- Rear half of the bell-shaped skirt round a reception robot; hides the drive and electronics.
- Datum: floor and the robot's upright middle line.
- The front half meets it at the sides, from height 132 up; below that the side edges stand free. Half width / depth: 266 / 281 mm at height 88, 222 / 240 at 257, 171 / 173 at 550, 143 / 109 at 797.
- The base cover's top is at 87.8.
- The waist shell covers it from outside above height 728 in the middle and about 797 at the sides, 1 mm clear.
- M4 nuts wait behind it at x ±236, height 153, and x 0, height 746.
- A dock sensor at height 146 needs a clear view 36 × 12 mm.
- Service needs hands on a 180 mm wide board and units between heights 260 and 580. A 222 × 362 mm cover, centred at 420, closes that opening with M3 screws at x ±60, heights 247 and 593.
- Knocks: 100 N anywhere near the lower edge. 400 a year.

The piece is about 710 mm tall and 530 mm wide, with one visible face and no need for ribs. At 400 a year a vacuum-forming tool pays and an injection tool of this size doesn't. The half bell opens toward its parting edge, and the section leans in a little from there, so it lifts off the tool.

It is 3 mm ABS after forming. The skin and the tool's two ends come to about 0.60 m² over a footprint of 0.28 m², so the sheet thins to 0.47 of its thickness: 6 mm would leave 2.8 mm on average, so it must start at 6.5 mm, and the wall at the screws is to be measured on the first piece. The countersinks for the M4 screws go 2.4 mm deep, with the heads 0.2 mm below the skin, so a 2.5 mm wall would be all but cut through.

After forming, a router trims the edges and cuts the openings. The service window is 190 × 330 mm with 24 mm corners, wide enough for the board, and leaves a 16 mm lap for the cover. Four 4.2 mm holes take pressed-in M3 nuts, because threads in 3 mm of ABS would not survive repeated service. The dock sensor looks through a 38 × 14 mm slot.

The lower edge stops 0.5 mm above the base cover. Whether it takes a 100 N knock between the nuts, or at its free lower corners, without cracking is to be tested. The white ABS is left unpainted.

The part in build123d (millimetres):

```python
"""Skirt rear."""

import math
from bisect import bisect
from functools import cache
from build123d import *

SKIRT = (
    (25, 275, 290, 290, 2, 0), (88, 266, 281, 281, 2, 0), (132, 258, 272, 272, 2, 0), (188, 243, 258, 258, 2, 0),
    (257, 222, 240, 240, 2, 0), (326, 203, 222, 222, 2, 0), (395, 188, 205, 205, 2, 0), (464, 178, 190, 190, 2, 0),
    (550, 171, 173, 173, 2, 0), (653, 167, 156, 156, 2.1, 0), (704, 164, 147, 147, 2.2, 0), (750, 160, 136, 136, 2.3, 0),
    (780, 151, 122, 122, 2.3, 0), (797, 143, 109, 109, 2.3, 0), (811, 132, 92, 92, 2.3, 0), (823, 116, 72, 72, 2.3, 0), (831, 101, 56, 56, 2.3, 0))
FORMED_WALL = 3
DRAFT = 1.5
SEAM = 0.1
BIG = 2000
LOW = (Align.CENTER, Align.CENTER, Align.MIN)
FRONT, REAR = -1, 1
SIDES = (1, -1)  # the robot's left and right
PRESS_NUT = 4.2
SKIRT_HEM, SKIRT_TOP = 132, 800
HATCH_Z = 420
HATCH = (190, 330, 24)
HATCH_SCREWS = [(x, HATCH_Z + z) for x in (-60, 60) for z in (-173, 173)]
PLATE = 3.04
HEAVY = 4.76
CLEAR = {3: 3.4, 3.5: 3.9, 4: 4.5, 5: 5.5, 6: 6.6, 8: 9}
SUNK, HEAD_DOWN = 2.24, 0.2  # head of an ISO 10642 screw, in diameters, and how far it lies under the skin
CHASSIS_Z = 30
FLOOR = CHASSIS_Z + HEAVY
SHORT_PILLAR = 50
BASE_TOP = FLOOR + SHORT_PILLAR + FORMED_WALL
POST_LONG = 98
DECK_Z = FLOOR + POST_LONG
DECK_TOP = DECK_Z + PLATE
BEACON = (40, 14, 20)
BEACON_WINDOW, BEACON_Z = (38, 14, 5), DECK_TOP + BEACON[2] / 2
HEM_SCREW = (236, 153)
HIP_SCREW_Z = 746


def sin(angle):
    return math.sin(math.radians(angle))


def cos(angle):
    return math.cos(math.radians(angle))


def tan(angle):
    return math.tan(math.radians(angle))


def ease(t):
    t = min(max(t, 0), 1)
    return t * t * (3 - 2 * t)


@cache
def fine(rows):
    """Rows about a millimetre apart, on smooth curves that pass through the given ones and never overshoot them."""
    steps = [math.hypot(b[0] - a[0], max(abs(v - u) for u, v in zip(a[1:], b[1:]))) for a, b in zip(rows, rows[1:])]
    rates = [[(v - u) / h for u, v in zip(a, b)] for a, b, h in zip(rows, rows[1:], steps)]
    slopes = [rates[0], *([2 * p * q / (p + q) if p * q > 0 else 0 for p, q in zip(a, b)] for a, b in zip(rates, rates[1:])), rates[-1]]
    out = []
    for k, h in enumerate(steps):
        for t in (i / math.ceil(h) for i in range(math.ceil(h))):
            out.append(tuple((1 + 2 * t) * (1 - t) ** 2 * a + t * (1 - t) ** 2 * h * p + t * t * (3 - 2 * t) * b + t * t * (t - 1) * h * q
                             for a, b, p, q in zip(rows[k], rows[k + 1], slopes[k], slopes[k + 1])))
    return [*out, rows[-1]]


def row_at(table, z):
    k = min(max(bisect(table, (z,)), 1), len(table) - 1)
    a, b = table[k - 1], table[k]
    return tuple(u + (v - u) * (z - a[0]) / (b[0] - a[0]) for u, v in zip(a, b))


def spot(row, angle, side):
    """The point of a section at an angle from the parting. The section leans in from the parting, for draft."""
    z, half, front, back, n, mid = row
    depth = front if side == FRONT else back
    reach = (abs(cos(angle)) ** n + abs(sin(angle)) ** n) ** (-1 / n)
    u, v = reach * cos(angle), reach * sin(angle)
    return u * (half - tan(2 * DRAFT) * min(depth, half) * v * math.exp(-3 * v)), mid + side * depth * v, z


def sunk(table, k, angle, side, inset):
    """That point of row k moved inward, square to the skin, as (z, x, y)."""
    here = spot(table[k], angle, side)
    a = [p - q for p, q in zip(spot(table[k], angle + 0.2, side), spot(table[k], angle - 0.2, side))]
    b = [p - q for p, q in zip(spot(table[min(k + 1, len(table) - 1)], angle, side), spot(table[max(k - 1, 0)], angle, side))]
    normal = (a[1] * b[2] - a[2] * b[1], a[2] * b[0] - a[0] * b[2], a[0] * b[1] - a[1] * b[0])
    x, y, z = (p - side * inset * n / math.hypot(*normal) for p, n in zip(here, normal))
    return z, x, y


def sections(rows, side, inset, z0, z1, step, columns, past):
    """The points of evenly spaced level sections through one half of a skin, which runs past the parting by an angle."""
    table = fine(rows)
    lines = [[sunk(table, k, (180 + 2 * past) * i / columns - past, side, inset) for k in range(len(table))] for i in range(columns + 1)]
    levels = [z0, *(p[0] for p in lines[0] if z0 + 0.01 < p[0] < z1 - 0.01), z1]
    count = max(round(len(levels) / step), 4)
    heights = [row_at(list(enumerate(levels)), i * (len(levels) - 1) / count)[1] for i in range(count + 1)]
    return [[(*row_at(line, z)[1:], z) for line in lines] for z in heights]


def curve(points):
    return Edge.make_spline([Vector(p) for p in points], parameters=[i / (len(points) - 1) for i in range(len(points))])


def vault(grid):
    """A solid that arches through rows of points and is closed straight across their ends."""
    sheet = Face.make_gordon_surface([curve(points) for points in grid], [curve([points[k] for points in grid]) for k in (0, -1)])
    first, last, left, right = (sheet.edges().sort_by_distance(spot)[0] for spot in (grid[0][2], grid[-1][2], grid[2][0], grid[2][-1]))
    ends = [Face(Wire([edge, Edge.make_line(edge @ 1, edge @ 0)])) for edge in (first, last)]
    return Solid(Shell([sheet, Face.make_surface_from_curves(left, Edge(right.wrapped.Reversed())), *ends])).fix()


@cache
def skin(rows, side, inset, z0, z1, relief=None, step=14, columns=28, past=2):
    """One half of a body between two heights, inset from its skin. relief(x, z) raises the front."""
    grid = sections(rows, side, inset, z0, z1, step, columns, past * (1 + inset / 5))
    if relief:
        grid = [[(x, y - relief(x, z) * ease(-y / 45), z) for x, y, z in points] for points in grid]
    return vault(grid)


def skin_y(rows, side, x, z):
    """Where the skin lies in y."""
    row, low, high = row_at(fine(rows), z), 0, 180
    for _ in range(40):
        angle = (low + high) / 2
        low, high = (angle, high) if spot(row, angle, side)[0] > x else (low, angle)
    return spot(row, angle, side)[1]


def on_skin(rows, side, x, z):
    """The tangent plane there: its z points outward and its x is level."""
    across = Vector(1, skin_y(rows, side, x + 0.5, z) - skin_y(rows, side, x - 0.5, z), 0)
    upward = Vector(0, skin_y(rows, side, x, z + 0.5) - skin_y(rows, side, x, z - 0.5), 1)
    return Plane((x, skin_y(rows, side, x, z), z), x_dir=across * -side, z_dir=across.cross(upward) * -side)


CUT = Mode.SUBTRACT
MIDDLE = ((0, 0),)


def stud(d, z0, z1, spots=MIDDLE, on=Plane.XY, mode=Mode.ADD):
    with Locations(*[on.location * Pos(x, y, min(z0, z1)) for x, y in spots]):
        Cylinder(d / 2, abs(z1 - z0), align=LOW, mode=mode)


def bore(d, z0, z1, spots=MIDDLE, on=Plane.XY):
    stud(d, z0, z1, spots, on, CUT)


def outline(points, on=Plane.XY, radius=0):
    with BuildSketch(on, mode=Mode.PRIVATE) as sketch:
        with BuildLine():
            Polyline(*points, close=True)
        make_face()
        if radius:
            fillet(sketch.vertices(), radius)
    return sketch.sketch


def rounded(size, on=Plane.XY, spots=MIDDLE, grow=0):
    """Rectangles (width, height, corner radius) on a plane."""
    with BuildSketch(on, mode=Mode.PRIVATE) as sketch:
        with Locations(*spots):
            RectangleRounded(size[0] + 2 * grow, size[1] + 2 * grow, size[2] + grow)
    return sketch.sketch


def window(size, on=Plane.XY, spots=MIDDLE, deep=BIG):
    extrude(rounded(size, on, spots), deep, both=True, mode=CUT)


def parting(side, gap=SEAM):
    return Plane((0, side * gap, 0), z_dir=(0, side, 0))


def countersunk(d, planes, deep):
    """Seats for ISO 10642 screws, square to a skin."""
    hole, rim = CLEAR[d] / 2, SUNK * d / 2
    profile = [(0, -deep), (hole, -deep), (hole, hole - rim - HEAD_DOWN), (rim, -HEAD_DOWN), (rim, 2), (0, 2)]
    for plane in planes:
        revolve(outline(profile, Plane(plane.origin, x_dir=plane.y_dir, z_dir=plane.x_dir)), Axis(plane.origin, plane.z_dir), mode=CUT)


def skirt_seats(side):
    """Two screws at the hem and one under the waist."""
    return [*(on_skin(SKIRT, side, s * HEM_SCREW[0], HEM_SCREW[1]) for s in SIDES), on_skin(SKIRT, side, 0, HIP_SCREW_Z)]


def hatch_seats():
    return [on_skin(SKIRT, REAR, x, z) for x, z in HATCH_SCREWS]


def skirt_hem(side):
    return SKIRT_HEM if side == FRONT else BASE_TOP + 0.5


def skirt_half(side, opening, height):
    with BuildPart() as shell:
        add(skin(SKIRT, side, 0, skirt_hem(side), SKIRT_TOP, step=18))
        add(skin(SKIRT, side, FORMED_WALL, skirt_hem(side) - 2, SKIRT_TOP + 2, step=18), mode=CUT)
        split(bisect_by=parting(side).offset(SEAM))
        window(opening, Plane.XZ, [(0, height)])
        countersunk(4, skirt_seats(side), 6)
        if side == REAR:
            window(BEACON_WINDOW, Plane.XZ, [(0, BEACON_Z)])
            for seat in hatch_seats():
                bore(PRESS_NUT, -6, 1, on=seat)  # for M3 broaching nuts
    return shell.part


@cache
def make_skirt_rear():
    return skirt_half(REAR, HATCH, HATCH_Z)


result = make_skirt_rear()
```
